A toy ladybug flaps two see-through wings, and the same piece should serve left and right. Each slides lengthwise into a clip that pinches 0.4 mm of thickness. The clip is 1.6 mm wide. It has a stop at its inner end and, facing it 5.8 mm further out, a hook that drops through the wing; these two must also keep the wing from swivelling. A rest supports the wing about 13 mm from the stop. Beyond that it stands free, rising at 35 to 51 degrees, and rocks 100 times a minute. Measured from the clip, it may reach 110 mm along, 28 mm outward and 19 mm inward. Children will grab it, so it must bend without breaking and have no sharp point. Plan for 200,000 a year.

Anything flat can be turned over to serve both sides, so I cut the wing from tinted PET film on a steel-rule die. A moulding this thin and long would be hard to fill, and film folds under a hand and springs back.

The clip wants 0.4 mm, and that also carries: the free part, about 75 mm long, droops by only 1 to 2 mm under its own weight. At half the thickness it would droop by about 5 mm.

The root is 5.6 mm wide with a half-round notch of 3 mm in its end, and a full 3 mm hole lies 8.2 mm further out. The stop's corners sit in the notch and the hook's in the hole, so that both curves centre the wing and keep it straight.

From there it widens to 22 mm outward. The tip is rounded to 2 mm and the root's corners to 0.6 mm.

CAD program (build123d, mm):

```python
"""Wing: x runs along it, from a point 6.7 mm inward of the clip's stop, and y outward from the clip's middle."""

import functools
from build123d import *

wing_t = 0.4
wing_root, wing_root_w = 5.5, 5.6
wing_hole_at = 13.7
wing_hole_d = 3
wing_inner = [(12, -5.5), (20, -7.1), (35, -6.8), (48, -6.9), (68, -8.9), (93, -13.2)]
wing_outer = [(96.3, -9), (96.3, -3.5), (93, 3.8), (85.4, 10.9), (75, 16.5), (63, 20.4), (51, 22.1), (39, 22), (27.5, 19.7), (17, 15.3), (9.5, 9)]
wing_tip_r, wing_root_r = 2, 0.6  # the point is blunted for a child's hand


def wing_outline():
    with BuildSketch() as outline:
        with BuildLine():
            inner, outer = (wing_root, -wing_root_w / 2), (wing_root, wing_root_w / 2)
            Spline(inner, *wing_inner)
            Spline(wing_inner[-1], *wing_outer, outer)
            Line(inner, outer)
        make_face()
        fillet(outline.vertices().sort_by(Axis.X)[-1], wing_tip_r)
        fillet(outline.vertices().group_by(Axis.X)[0], wing_root_r)
        with Locations((wing_root, 0), (wing_hole_at, 0)):
            Circle(wing_hole_d / 2, mode=Mode.SUBTRACT)
    return outline.sketch


@functools.cache
def make_wing():
    with BuildPart() as wing:
        extrude(wing_outline(), amount=wing_t / 2, both=True)
    return wing.part


result = make_wing()
```
